This part carries the hand pump on the right side of a press frame, and ties the front and rear posts together there. Quantity: 1,500 a year.

Measure from the top of the pump's block, midway between the posts. The posts are 8 mm thick with 116 mm between them, and their outer edges share one plane. They end 27 mm above the datum. Head plates on their outer faces stand 10 mm proud of that plane, so you have 132 mm of width. Below, the room ends at 256 mm.

The block is 100 mm wide and 30 mm high. It has two M12 threads, 72 mm apart and 15 mm down. The M12 x 20 bolts come from between the posts, with 2.5 mm washers, and need 12 mm of thread.

The lever puts 226 Nm on the block, in the plane of the posts' edges. Each post also pulls 52 kN on a head plate whose middle is 9 mm further out, which rolls the two posts in opposite directions.

A flat plate across the posts' edges does both jobs: it is a seat for the pump and a brace between the posts. It is laser-cut from 5 mm S235 and welded on.

The width is 120 mm. The plate then rests on 2 mm of each post and leaves a 6 mm ledge beside it for the fillet weld.

The roll of each post is 52.2 kN × 9 mm = 470 Nm. The plate takes this on edge, so height counts most, and it is 88 mm high. Beside a bolt hole the section modulus is about 4,380 mm³, which gives 107 MPa.

The top edge is level with the block. Two 13.5 mm holes, 72 mm apart and 15 mm down, let the block be lined up before the bolts are tightened. Their grip then holds the lever's moment: 226 Nm / 72 mm = 3.1 kN at each bolt. With 5 mm of plate, 12.5 mm of the bolt reaches into the block.

The model, in FreeCAD:

```python
"""Pump plate.

The origin is the middle of the face that lies on the posts, 44 mm below the top of the pump's block.
x runs from front to rear, y up, and z away from the posts.
"""

import FreeCAD as App
import Part
from FreeCAD import Vector

M12_CLEAR = 13.5
STRIP_T = 5
MOUNT_W, MOUNT_H, MOUNT_SPAN, MOUNT_BOLT_Z = 120, 88, 72, -15  # the pump's upper bolts, whose grip holds it against the lever
length = MOUNT_W
width = MOUNT_H
thickness = STRIP_T
hole = M12_CLEAR
span = MOUNT_SPAN
y = MOUNT_H / 2 + MOUNT_BOLT_Z

p = Part.makeBox(length, width, thickness, Vector(-length / 2, -width / 2, 0))
for x in (-span / 2, span / 2):
    p = p.cut(Part.makeCylinder(hole / 2, thickness + 2, Vector(x, y, -1)))

result = p
Part.show(result)
```
